A robot's power electronics are to be wired on the bench and fitted as one unit to an upright steel wall; 100 units a year. Positions are from the robot's centre line and the floor. The wall has M5 nuts at (0, 334) and (±65, 192), and a 10 mm clearance hole behind every M4 point below. A motor driver needs M4 at x 21 and 159, z 254 and 326; a fuse holder at (±39, 210); two contactors at x ±91 and ±159, z 210. A circuit board stands 10 mm off the wall, so 7 mm off a 3 mm tray, on M3 points at x -158 and -18, z 245 and 335. Together they weigh about 1 kg. Cable openings start at x ±171 and their rubber grommets at x ±169, the deck is at z 352, and other parts reach up to z 178. The bay is dry.

The tray is a carrier that must take every unit from the front, because its back lies against a wall. A flat plate does that, laser-cut from 3 mm aluminium 5052 and anodised. It weighs about 0.44 kg, a third of the same plate in steel, and 1 kg of electronics asks for no folded edges.

The outermost fixings are 159 mm from the centre line, so I make it 336 mm wide, which leaves 3 mm to the cable openings and 1 mm to their grommets. It runs from 182 to 346 mm in height, 4 mm above the parts below and 6 mm under the deck.

The ten M4 points get holes of 5.4 mm for clinch nuts. Their bodies stand out at the back, into the wall's clearance holes. Four holes of 4.2 mm take pressed standoffs for the board. Three 5.5 mm holes fix the whole tray, so it comes out with three screws.

CAD program (FreeCAD, mm):

```python
"""Power tray. x and z count as in the brief, and the wall's face is at y 123.
The units stand on the tray's face at y 126; seen from there, x runs to the left."""

import FreeCAD as App
import Part
from FreeCAD import Vector

PLATE = 3
CLEAR = {3: 3.4, 4: 4.5, 5: 5.5, 6: 6.6, 8: 9}
CLINCH_HOLE, STANDOFF_HOLE = {3: 4.2, 4: 5.4, 5: 6.4, 6: 8.7}, {3: 4.2, 4: 7.1}
SIDES = (1, -1)


def mirrored(*spots):
    """Each spot, and its twin across the centre line."""
    return [(side * x, y) for x, y in spots for side in SIDES]


def corners(x, y, about=(0, 0)):
    return [(about[0] + i * x, about[1] + j * y) for j in SIDES for i in SIDES]


BAY_L = 240
REAR_Y = BAY_L / 2
SADDLE_T = 8
TRAY_HALF, TRAY_LOW, TRAY_TOP, TRAY_BOLTS = 168, 182, 346, [(0, 334), *mirrored((65, 192))]
POWER_FACE = REAR_Y + 2 * PLATE
UPPER_ROW, LOWER_ROW = 290, 210
DRIVER_AT = (90, UPPER_ROW)
DRIVER_HOLES = corners(69, 36)
POWER_AT = (-88, UPPER_ROW)
POWER_HOLES = corners(70, 45)
CONTACTORS_AT = mirrored((-125, LOWER_ROW))
CONTACTOR_HOLES = [(34, 0), (-34, 0)]
FUSE_AT = (0, LOWER_ROW)
FUSE_HOLES = [(39, 0), (-39, 0)]


def holes(face, spots, diameter, reach=SADDLE_T):
    """Round holes, reach to both sides of the plane."""
    return [Part.makeCylinder(diameter / 2, 2 * reach, Vector(x, face - reach, z), Vector(0, 1, 0))
            for x, z in spots]


def shifted(spots, by, flip=1):
    return [(by[0] + flip * x, by[1] + y) for x, y in spots]


POWER_SCREWS = shifted(DRIVER_HOLES, DRIVER_AT) + shifted(FUSE_HOLES, FUSE_AT) + [spot for at in CONTACTORS_AT for spot in shifted(CONTACTOR_HOLES, at)]
POWER_POSTS = shifted(POWER_HOLES, POWER_AT)


def electronics_tray(face, unit_screws, posts):
    tray = Part.makeBox(2 * TRAY_HALF, PLATE, TRAY_TOP - TRAY_LOW, Vector(-TRAY_HALF, face - PLATE, TRAY_LOW))
    tray = tray.makeFillet(6, [e for e in tray.Edges if abs(e.Length - PLATE) < 0.001])
    return tray.cut(
        holes(face, TRAY_BOLTS, CLEAR[5])
        + holes(face, unit_screws, CLINCH_HOLE[4])
        + holes(face, posts, STANDOFF_HOLE[3])
    )


result = electronics_tray(POWER_FACE, POWER_SCREWS, POWER_POSTS)
Part.show(result)
```
